Two wheels of a steered station turn on one fixed pin, held in a fork. The fork's legs are 40 mm thick with 110 mm bores, and their inner faces stand 444 mm apart. Measured from the fork's middle, the wheels are centred 110 mm to each side, on tapered roller bearings of 110 mm bore with spacers between. The pin slides in from one side, and an M100 × 2 locknut, 18 mm thick, on a 2 mm tab washer draws everything together at the other. The washer's inner tab is 14 mm wide. A keeper plate on the first leg's outer face, its edge 60.3 mm from the pin's axis, must stop the pin turning. The station carries up to 176 kN, which a floor joint can put on one wheel alone. 60 a year.

The worst case is all 176 kN on one wheel. The nearer leg then takes 128 kN, 132 mm from the wheel's centre, which makes 16.9 kN m. On a 110 mm round that is about 130 MPa, comfortable for quenched and tempered 42CrMo4.

The pin is turned from bar and ground to 109.96 mm, so it slides through legs and bearings by hand. A head 140 mm across and 20 mm thick stops it at the first leg. One flat on the head, 60 mm from the axis, lies 0.3 mm from the keeper and locks the rotation, so no cross hole weakens the shank. At the far end a 5 mm relief groove lies inside the leg, where bending is low, and lets the nut clamp fully. A 16 mm slot through the thread takes the washer's tab.

The part in CadQuery (millimetres):

```python
"""Caster pin. Its origin is on the axis under the head, 262 mm from the fork's middle, and Z points to the nut."""

import math
import cadquery as cq

CASTER_W = 210
TAB_SLOT = (16, 20, 60, 5.5)
RELIEF_W, RELIEF_DEPTH = 5, 2
CASTER_BEARING = (110, 170, 38)  # 32022 X
CASTER_NUT = (100, 130, 18, 3.5)  # KM20, and the height of the inner tab of its washer
TWIN_GAP = 10
LEG_GAP = 7
TWIN_X = (CASTER_W + TWIN_GAP) / 2
LEG_X = TWIN_X + CASTER_W / 2 + LEG_GAP
LEG_T = 40
PIN_HEAD, PIN_FLAT, PIN_THREAD_L, PIN_PLAY = (140, 20), 60, 32, 0.04
PIN_GRIP = 2 * (LEG_X + LEG_T)


def chamfered(corners):
    """A turned section in which each corner (r, z, size) is replaced by its chamfer."""
    points = []
    for before, corner, after in zip([corners[-1], *corners], corners, [*corners[1:], corners[0]]):
        if len(corner) == 2:
            points.append(corner)
            continue
        for other in (before, after):
            share = corner[2] / math.dist(corner[:2], other[:2])
            points.append(tuple(a + (b - a) * share for a, b in zip(corner[:2], other)))
    return points


def section(*corners):
    """Half of a turned piece, to be revolved about Z."""
    return cq.Workplane("XZ").polyline(chamfered(corners)).close()


def key_seat(key, shaft_d, z):
    """The floor of a keyway on the +X side of a shaft."""
    return cq.Workplane("YZ", origin=(shaft_d / 2 - key[3], 0, z)).slot2D(key[2], key[0], 90)


def tab_slot(nut, relief_z):
    """The slot in a thread for the washer that lies just past its relief."""
    return TAB_SLOT, nut[0], relief_z + RELIEF_W + (TAB_SLOT[2] - TAB_SLOT[0]) / 2


def threaded_end(d, z0, z1):
    """The section of a locknut's thread, from its relief to the end of the shaft."""
    r = d / 2
    return [(r - RELIEF_DEPTH, z0), (r - RELIEF_DEPTH, z0 + RELIEF_W), (r, z0 + RELIEF_W), (r, z1, 2), (0, z1)]


PIN_D, PIN_SHANK = CASTER_BEARING[0] - PIN_PLAY, PIN_GRIP - RELIEF_W
PIN_SECTION = [
    (0, -PIN_HEAD[1]), (PIN_HEAD[0] / 2, -PIN_HEAD[1], 2), (PIN_HEAD[0] / 2, 0), (PIN_D / 2, 0), (PIN_D / 2, PIN_SHANK, 2),
    *threaded_end(CASTER_NUT[0], PIN_SHANK, PIN_SHANK + PIN_THREAD_L),
]
PIN_SLOT = tab_slot(CASTER_NUT, PIN_SHANK)

pin = section(*PIN_SECTION).revolve(360, (0, 0, 0), (0, 1, 0))
pin = pin.cut(cq.Workplane("YZ", origin=(PIN_FLAT, 0, 0)).rect(PIN_HEAD[0], PIN_HEAD[0]).extrude(PIN_HEAD[0] / 2))
pin = pin.cut(key_seat(*PIN_SLOT).extrude(TAB_SLOT[1]))

result = pin
```
